- Purpose: join a soft oil hose to the ceiling of a wax-filled pressure vessel, and keep wax out of the oil.
- Datum: the flat ceiling, 90 mm across, on the vessel's axis; depths run downward.
- Two oil ports open in the ceiling, at (0, −23) and (4, 27.5) mm. A filter hangs from the first: 15 mm across corners, 24 mm long.
- The ceiling has four M4 threads at 40 mm radius, at 45° and every 90° on.
- Hose: 48 mm bore, 1.5 mm wall, held over 12 mm by a 7 mm crimp ring.
- An M5 rod, 8 mm across flats, hangs on the axis inside the hose. Rod, hose and end plug weigh under 0.5 kg.
- Wax and oil both reach 27 MPa, nearly equal. When the hose is squeezed empty, its rubber is pressed toward the ports.
- 48 needed yearly.

Pressure is almost the same inside and out, so this can be a thin cup rather than a pressure part. Aluminium 6061 turned from bar suits it: every main surface is round, the seal groove too, and only the holes off the axis go to the mill.

The cup's 64 mm bore covers both ports and the filter, whose far corner lies at 30.5 mm radius. It is 26 mm deep, which leaves 2 mm under the filter. An 89 mm flange, 4 mm thick, takes the four screws, and a face O-ring lies in a 3 mm wide groove inboard of them.

Below, a 48 mm neck 13 mm long takes the hose, with a rounded tip so the rubber slides on uncut. Its 3 mm wall backs the crimp.

The neck's 4 mm floor has a 5.5 mm hole for the rod's screw. Oil passes through eight 2 mm holes, too fine for the squeezed hose to be pressed into.

The model, in build123d:

```python
"""Hose header."""

import math
from collections import namedtuple
from functools import cache
from build123d import *

FACE_SINK = 1.5
HOSE_BORE = 48
HOSE_SEAT = 12
HEADER_D, HEADER_BORE, HEADER_ROOM, HEADER_L = 68, 64, 26, 42
HEADER_FLANGE_D, HEADER_T, HEADER_SCREW_R, HEADER_GROOVE = 89, 4, 40, (70, 3)  # the groove's middle and width
UP, DOWN = (0, 0, 1), (0, 0, -1)
Drilling = namedtuple("Drilling", "at way cuts")
Cut = namedtuple("Cut", "tool d depth pitch angle start", defaults=(0, 0, 0, 0))


def polar(r, az):
    return r * math.cos(math.radians(az)), r * math.sin(math.radians(az))


def spaced(count, start=0):
    return [start + 360 * k / count for k in range(count)]


def half_section(*corners):
    """A sketch to revolve about Z. Corners are (diameter, z); a third size is the radius of an arc that leads to the corner."""
    with BuildSketch(Plane.XZ) as sketch:
        with BuildLine():
            for a, b in zip(corners, corners[1:] + corners[:1]):
                ends = (a[0] / 2, a[1]), (b[0] / 2, b[1])
                RadiusArc(*ends, b[2]) if len(b) > 2 else Line(*ends)
        make_face()
    return sketch.sketch


def plain(d, depth):
    return [Cut("drill", d, depth)]


def down(places, z, cuts):
    return [Drilling((x, y, z), DOWN, cuts) for x, y in places]


def up(places, z, cuts):
    return [Drilling((x, y, z), UP, cuts) for x, y in places]


def drill(holes):
    """Sinks the holes into the piece that is being built; a twist drill leaves its 118 degree point."""
    for hole in holes:
        for tool, d, depth, _, angle, start in hole.cuts:
            end = d - 2 * depth * math.tan(math.radians(angle))
            tip = depth + {"drill": 0.3, "sink": 0.5, "cone": 0.5}.get(tool, 0) * end
            corners = [(0, 0), (d, 0), *([(end, depth)] if depth else []), (0, tip)]
            cutter = Solid.revolve(Face(Wire.make_polygon([(across / 2, 0, start + z) for across, z in corners])), 360, Axis.Z)
            add(Plane(hole.at, z_dir=hole.way).location * cutter, mode=Mode.SUBTRACT)


HEADER_SCREWS = [polar(HEADER_SCREW_R, az) for az in spaced(4, 45)]
HEADER_NECK = HEADER_L - HOSE_SEAT - 1
HEADER_HOLES = down(HEADER_SCREWS, 0, plain(4.5, HEADER_T + 1)) + down([(0, 0)], HEADER_T - HEADER_L, plain(5.5, HEADER_T + 1))
HEADER_SIEVE = up([polar(9, az) for az in spaced(8)], -HEADER_L, plain(2, HEADER_T + 1))  # too fine for the hose to be pressed into


@cache
def make_hose_header():
    """A cup under the vessel's ceiling that covers the filter and both oil ports; the hose hangs on its neck."""
    neck, floor = HOSE_BORE - 6, HEADER_T - HEADER_L
    groove, width = HEADER_GROOVE
    with BuildPart() as header:
        revolve(half_section((0, -HEADER_L), (HOSE_BORE - 3, -HEADER_L), (HOSE_BORE, 1.5 - HEADER_L, -1.5), (HOSE_BORE, -HEADER_NECK), (HEADER_D, -HEADER_NECK),
                             (HEADER_D, -HEADER_T), (HEADER_FLANGE_D, -HEADER_T), (HEADER_FLANGE_D, 0), (HEADER_BORE, 0), (HEADER_BORE, -HEADER_ROOM),
                             (neck, -HEADER_ROOM), (neck, floor), (0, floor)), Axis.Z)
        with BuildSketch():
            Circle((groove + width) / 2)
            Circle((groove - width) / 2, mode=Mode.SUBTRACT)
        extrude(amount=-FACE_SINK, mode=Mode.SUBTRACT)
        drill(HEADER_HOLES + HEADER_SIEVE)
    return header.part


result = make_hose_header()
```
